One of two equal feet that carry an air cylinder on a machine plate; 1,000 are needed a year.

- Datum: the inner face of the cylinder's end cap, outward positive.
- Cap: 22.9 mm thick, with a flat underside 77 mm wide, 56.4 mm below the cylinder's axis.
- The cap has two 5/16-18 threads in the flat, at +11.4 mm, 44.5 mm apart, 22 mm deep.
- On the inner side, a tube of 111.1 mm diameter leaves the cap. Its underside is 0.8 mm above the flat's level.
- Plate: two 3/8 in bolts at +37.1 mm, 88.9 mm apart, tightened from above on 20.6 mm washers.
- The flat may stand at most 30 mm above the plate.
- Load: 8,350 N along the axis, pressing the cap outward. When it reverses, the two cap screws together see 5,700 N of lift.
- Indoor use; light weight is wanted.

Thrust should reach the foot through a solid face, leaving the screws only the lift. The cap therefore stands in a channel and bears on a wall 4.8 mm high, at about 24 MPa.

The foot is milled from 6061-T6 flat bar, tumbled and anodised. The channel runs out at both ends, so a cutter passes straight through. It is 0.3 mm wider than the cap, and the clearance lies at the low inner lip.

That lip would reach 1.7 mm into the tube, so it is cut away over the middle 38 mm.

Screw heads sink 8.5 mm into the sole and stay 0.6 mm clear of the plate. The floor is 14.3 mm thick, which leaves 5.8 mm under each head. The bar is 19 mm high at the bolts, where the lift bends it with 5,700 × 25.7 N mm, about 24 MPa.

The model, in build123d:

```python
"""Foot."""

from build123d import *

IN = 25.4
ON_BASE = (Align.CENTER, Align.CENTER, Align.MIN)
CAP_T = 0.9 * IN
FOOT_L, FOOT_W, FOOT_H = 4.75 * IN, 2.06 * IN, 0.75 * IN
FLOOR_H, CHANNEL_W = 9 / 16 * IN, CAP_T + 0.3  # the cap bears on the tall wall, and clears the lip
LIP_W, LIP_H = 0.1 * IN, 0.66 * IN
LIP_GAP = 1.5 * IN  # the lip is cut away under the tube
TOE = FOOT_W - LIP_W
MOUNT_D, MOUNT_X, MOUNT_SPAN = 13 / 32 * IN, TOE - 0.5 * IN, 3.5 * IN  # for 3/8 in bolts
SCREW_SPAN, SCREW_HOLE = 1.75 * IN, 11 / 32 * IN
SINK_D, SINK_H = 17 / 32 * IN, 8.5

with BuildPart() as foot:
    with Locations((TOE - FOOT_W / 2, 0, 0)):
        Box(FOOT_W, FOOT_L, FOOT_H, align=ON_BASE)
    # Channel for the cap, with a low inner lip
    with Locations((CAP_T - CHANNEL_W / 2, 0, FLOOR_H)):
        Box(CHANNEL_W, FOOT_L, FOOT_H, align=ON_BASE, mode=Mode.SUBTRACT)
    with Locations((0, 0, LIP_H)):
        Box(2 * LIP_W, FOOT_L, FOOT_H, align=ON_BASE, mode=Mode.SUBTRACT)
    with Locations((0, 0, FLOOR_H)):
        Box(2 * LIP_W, LIP_GAP, FOOT_H, align=ON_BASE, mode=Mode.SUBTRACT)
    with Locations((MOUNT_X, 0, FOOT_H)), GridLocations(0, MOUNT_SPAN, 1, 2):
        Hole(MOUNT_D / 2)
    with Locations(Pos(CAP_T / 2, 0, 0) * Rot(180, 0, 0)), GridLocations(0, SCREW_SPAN, 1, 2):
        CounterBoreHole(SCREW_HOLE / 2, SINK_D / 2, SINK_H)

result = foot.part
```
